- Closes the open side of a belt housing on a machine slide. Customers remove it to fit a motor or set the belt.
- Datum: middle of the housing's open face.
- Housing: 195 x 65 outside, corners of radius 4; M4 threads at ±93, ±28.
- The nearest pulley ends 10.5 mm inside the open face.
- The machine's surface runs 1 mm below the housing's lower edge, and the cover must not touch it.
- No working load; dust and chips outside, fingers to be kept from the belt.
- One on each of 200 slides a year.

This is a guard that comes off often and carries nothing, so it is a flat plate on four screws. It is laser-cut from 5052-H32 sheet, deburred and anodised black.

At 2 mm it spans 186 mm between screws, and the 10.5 mm to the pulley leaves ample room if someone leans on it. No rim or fold is needed, and a flat sheet adds least to the slide's length.

The outline is the housing's own, 195 x 65 with 4 mm corners, so it keeps the same 1 mm above the machine. Holes of 4.5 mm for M4 give enough play to fit it by hand.

CAD program (CadQuery, mm):

```python
"""Housing cover. The origin is where the ball screw's axis meets the plane of the housing's open face; the middle of that face lies at (-62.5, 2.5, 0)."""

import cadquery as cq

AXIS_Z = 31  # height of the ball screw
CLEAR = {3: 3.4, 4: 4.5, 5: 5.5}
HOUSING_Y = (-160, 35)
HOUSING_H = 66
HOUSING_R = 4
HOUSING_LOW = 1  # taken off the underside of housing and cover, so that they hang clear of the machine
COVER_T, COVER_INSET = 2, 4.5


def corners(a, b, centre=(0, 0)):
    return [(centre[0] + i * a, centre[1] + j * b) for i, j in ((-1, -1), (1, -1), (1, 1), (-1, 1))]


HOUSING_W, HOUSING_TALL = HOUSING_Y[1] - HOUSING_Y[0], HOUSING_H - HOUSING_LOW
HOUSING_MID = (sum(HOUSING_Y) / 2, HOUSING_LOW + HOUSING_TALL / 2 - AXIS_Z)
COVER_SCREWS = corners(HOUSING_W / 2 - COVER_INSET, HOUSING_TALL / 2 - COVER_INSET, HOUSING_MID)

cover = (
    cq.Workplane("XY")
    .center(*HOUSING_MID)
    .rect(HOUSING_W, HOUSING_TALL)
    .extrude(COVER_T)
    .edges("|Z")
    .fillet(HOUSING_R)
)
screw_holes = cq.Workplane("XY").pushPoints(COVER_SCREWS).circle(CLEAR[4] / 2).extrude(COVER_T)

result = cover.cut(screw_holes)
```
